A backhoe's boom hangs on a swing frame with two parallel side plates, inner faces 66 mm apart. Design the plate. Coordinates: distance out from the swing axis, height above ground.

- Boom pivot tube, 55 mm: (240, 405).
- Boom cylinder pin, 25 mm: (198, 621); 54 kN shared by both plates. Its holder needs two M6 threads 20 mm below it, at ±20 mm.
- Transport lock pin, 20 mm: (215, 545).
- Cross plates join the sides: 15 mm thick with undersides at 313.5, 457, 657.5 and 702.5; 25 mm thick at 366.
- A fixed tongue, 45 mm in radius about the axis, lies between the top two. Behind the axis it widens, each flank at 23° to its centre line. The frame swings 90° each way.
- Swing rod eyes, 50 mm across, turn at 100 out between heights 391 and 457, and overlap the plate's plane.
- A buffer with a 50 mm tip strikes the flank at (165, 350) with 25 kN. It is first touched at 90° of swing and is rated for 200 J.
- 800 a year, outdoors.

Everything on the swing frame meets this plate, so its outline is drawn from the neighbours. It is 10 mm S355, laser cut, welded to the cross plates and painted. Each plate takes 27 kN from the cylinder pin, which is 108 MPa of bearing on 25 x 10 mm.

Rounds of 45 and 42 mm radius surround the pivot and the pin. The inner edge is stepped. A mouth 30 mm high and 80 mm from the axis lets the plate turn round the tongue. It clears the tongue's round by 35 mm, but at 90° of swing the plate's outer face is 43 mm behind the axis, where the widening flank leaves 12 mm to spare. The buffer is only touched there, and gives as it stops the frame. If its force rose evenly to 25 kN, 200 J would squeeze it 16 mm, turn the frame 5.5° further and leave 5 mm. Rubber stiffens as it is squeezed, so it can give more, and at 27 mm the plate meets the tongue. The buffer maker's curve must show less than that at 25 kN. Lower down the edge retreats to 135 mm, which clears the rod eyes by 10 mm. Below that a chin comes back in to 95 mm to hold the lowest cross plate, and it keeps the whole buffer tip on solid plate.

The plate runs 6 mm past the top and bottom cross plates as land for the fillets. The pivot tube's hole is 55.4 mm, to allow for weld distortion.

CAD program (CadQuery, mm):

```python
"""Swing side."""

from math import asin, atan2, cos, degrees, dist, radians, sin
import cadquery as cq

pin_d = 25
main_boss_d = 55
weld_gap = 0.4
lock_d = 20
eye_w = 64
floor_z = 321
floor_t = 10
deck_z = 667
deck_t = 8
floor_top = floor_z + floor_t
deck_top = deck_z + deck_t
tongue_t = 25
thrust_t = 10
foot, ram_pin, boom_lock = (240, 405), (198, 621), (215, 545)
frame_t = 10
fork_t = 15
fork_gap = 2.5
heel_t = 25
heel_z = floor_top + tongue_t + thrust_t
swing_z = heel_z + heel_t + 1 + eye_w / 2
wing_z = swing_z + eye_w / 2 + 1
fork_z, chin_z = (deck_top - fork_gap - fork_t, deck_top + tongue_t + fork_gap), floor_top - fork_gap - fork_t
chin_x = 95
notch_x = 135
throat_x = 80
back_x = 50
axle_holes = [(-20, -20), (20, -20)]


def polar(at, length, angle):
    return at[0] + length * cos(radians(angle)), at[1] + length * sin(radians(angle))


def heading(a, b):
    return degrees(atan2(b[1] - a[1], b[0] - a[0]))


def outline(corners):
    """The closed wire of a belt that runs anticlockwise round circles (x, y, radius); a negative radius is a hollow."""
    spans = []
    for a, b in zip(corners, corners[1:] + corners[:1]):
        out = heading(a, b) - 90 - degrees(asin((b[2] - a[2]) / dist(a[:2], b[:2])))
        spans.append((polar(a, a[2], out), polar(b, b[2], out)))
    belt = cq.Workplane("XY").moveTo(*spans[0][0])
    for (_, end), (following, _) in zip(spans, spans[1:] + spans[:1]):
        belt = belt.lineTo(*end)
        if dist(end, following) > 1e-6:
            belt = belt.tangentArcPoint(following, relative=False)
    return belt.close()


top = fork_z[1] + fork_t + 6
corners = [(chin_x, chin_z - 6, 0), (140, chin_z - 6, 0), (*foot, 45), (*ram_pin, 42), (125, top - 15, 15), (back_x, top, 0), (back_x, fork_z[1], 0), (throat_x, fork_z[1], 0),
           (throat_x, fork_z[0] + fork_t, 0), (back_x, fork_z[0] + fork_t, 0), (back_x, wing_z + fork_t, 0), (notch_x, wing_z + fork_t, 0), (notch_x, heel_z, 0), (chin_x, heel_z, 0)]
screws = [(ram_pin[0] + x, ram_pin[1] + y) for x, y in axle_holes]

result = (
    outline(corners)
    .pushPoints([foot]).circle((main_boss_d + weld_gap) / 2)
    .pushPoints([ram_pin]).circle(pin_d / 2)
    .pushPoints([boom_lock]).circle((lock_d + 1) / 2)
    .pushPoints(screws).circle(6 / 2)
    .extrude(frame_t)
)
```
